Stepper motor shaft, 10,000 a year. z = 0 is the mounting face, positive into the motor.

- Coupling: 19 h6 from z = -40 to -5; keyway 6 wide, 3.5 deep, 25 long, open at the tip.
- Seal lip for 20 mm, within z = 0.5 to 7.5.
- Bearings 20 x 47 x 14 from z = 9.5 and z = 111.5, pressed on from their own ends and stopped toward each other.
- Rotor sheets, bore 26.04, from z = 32.5 to 100.5. Each has a tab 3.96 wide, reaching in to 11.5 mm from the axis. They go on from the rear.
- A ring of 25.95 mm bore is pressed on at each end of the sheets.

Magnets between the sheets are magnetised along the shaft, which must not short them. Loads: 9 N m, 220 N across at z = -20, 60 N along. The rotor is ground on this shaft.

Ordinary steel would carry the magnets' flux from pole to pole, so this is stainless 303, which isn't magnetic and cuts freely. It is turned, slotted, and ground between centres. The centre holes stay in both ends for grinding the rotor later.

The middle is 26 mm across from z = 23.5 to 111.5, and its two shoulders stop the bearings. Undercuts beside them let the rings sit flat. The journals are 20 k5. Under the seal the shaft is 19.97 mm, so the front bearing slides over the lip's track without scoring it.

A groove 4 mm wide and 1.7 mm deep takes the tabs. It is open at the rear, where the sheets go on.

Bending is worst near the front bearing. At the 19.4 mm undercut, 7.6 N m gives about 11 MPa. At the keyway, taken as a 15.5 mm round, 9 N m gives 12 MPa. Both are low for this steel.

The model, in OpenSCAD:

```openscad
// Shaft.

$fn = 96;

PILOT_H = 3.5;
EDGE_BREAK = 0.4;
LEAD_IN = 0.5;
SHOULDER_T = 2;
SHEET_T = 0.5;
STATOR_SHEETS = 136;
TAB_W = 4;
SPACER_L = 9;
STACK_PLAY = 2;  // between rear spacer and bearing: takes up the scatter of the stack's length
// h6
SHAFT_D = 19;
SHAFT_OUT = 40;
SHAFT_L = 35;
SHAFT_CHAMFER = 1;
// DIN 6885 keyway
KEY_W = 6;
KEY_DEPTH = 3.5;
KEY_L = 25;
// DIN 332-A centre hole in each end
CENTRE_D = 5.3;
CENTRE_PILOT_D = 2.5;
CENTRE_L = 5.5;
CENTRE_ANGLE = 60;
// its shoulders stop both bearings
SEAT_D = 26;
GROOVE_DEPTH = 1.7;
JOURNAL_FIT = 0.01;
TRACK_D = 19.97;  // under the seal's lip, h9: the bearing passes over it without scoring it
// undercuts at shoulders
RELIEF_W = 1.5;
RELIEF_H = 0.3;
BEARING_ID = 20;
BEARING_W = 14;
// DIN 3760, 20 x 47 x 7
SEAL_W = 7;
SEAL_SUNK = 4;
Z_SEAL = SEAL_SUNK - PILOT_H;
Z_TRACK_END = Z_SEAL + SEAL_W;
Z_FRONT_BEARING = Z_TRACK_END + SHOULDER_T;
Z_CORE = Z_FRONT_BEARING + BEARING_W + SPACER_L;
CORE_L = STATOR_SHEETS * SHEET_T;
Z_CORE_END = Z_CORE + CORE_L;
Z_REAR_BEARING = Z_CORE_END + SPACER_L + STACK_PLAY;
Z_SHAFT_END = Z_REAR_BEARING + BEARING_W;
Z_SEAT = Z_FRONT_BEARING + BEARING_W;
Z_SEAT_END = Z_REAR_BEARING;

tip = -SHAFT_OUT;
step = SHAFT_L - SHAFT_OUT;
end = SHAFT_D / 2;
journal = (BEARING_ID + JOURNAL_FIT) / 2;
seat = SEAT_D / 2;
relief = BEARING_ID / 2 - RELIEF_H;
eps = 0.01;

// Slot with round ends, its overall length along y.
module slot(length, width) {
    hull()
        for (side = [-1, 1])
            translate([0, side * (length - width) / 2])
                circle(d = width);
}

// Slot along the shaft, centred at z and cut outwards from a flat floor at y = floor_y.
module key_slot(z, floor_y, length, width) {
    translate([0, floor_y, z])
        rotate([-90, 0, 0])
            linear_extrude(width)
                slot(length, width);
}

// Centre hole, going down from z = 0.
module centre_hole() {
    r = CENTRE_PILOT_D / 2;
    sink_r = CENTRE_D / 2;
    sink_h = (sink_r - r) / tan(CENTRE_ANGLE / 2);
    rotate_extrude()
        polygon([
            [0, -CENTRE_L], [r, -CENTRE_L], [r, -sink_h],
            [sink_r, 0], [sink_r, eps], [0, eps]
        ]);
}

difference() {
    rotate_extrude()
        polygon([
            [0, tip], [end - SHAFT_CHAMFER, tip], [end, tip + SHAFT_CHAMFER],
            [end, step], [TRACK_D / 2, step + LEAD_IN],
            [TRACK_D / 2, Z_TRACK_END], [journal, Z_TRACK_END],
            [journal, Z_SEAT - RELIEF_W], [relief, Z_SEAT - RELIEF_W], [relief, Z_SEAT],
            [seat - EDGE_BREAK, Z_SEAT], [seat, Z_SEAT + EDGE_BREAK],
            [seat, Z_SEAT_END - EDGE_BREAK], [seat - EDGE_BREAK, Z_SEAT_END],
            [relief, Z_SEAT_END], [relief, Z_SEAT_END + RELIEF_W], [journal, Z_SEAT_END + RELIEF_W],
            [journal, Z_SHAFT_END - LEAD_IN], [journal - LEAD_IN, Z_SHAFT_END], [0, Z_SHAFT_END]
        ]);

    key_slot(tip, end - KEY_DEPTH, 2 * KEY_L, KEY_W);

    // takes the laminations' tabs
    key_slot(Z_SEAT_END, seat - GROOVE_DEPTH, 2 * (Z_SEAT_END - Z_CORE + TAB_W), TAB_W);

    translate([0, 0, tip])
        mirror([0, 0, 1])
            centre_hole();
    translate([0, 0, Z_SHAFT_END])
        centre_hole();
}
```
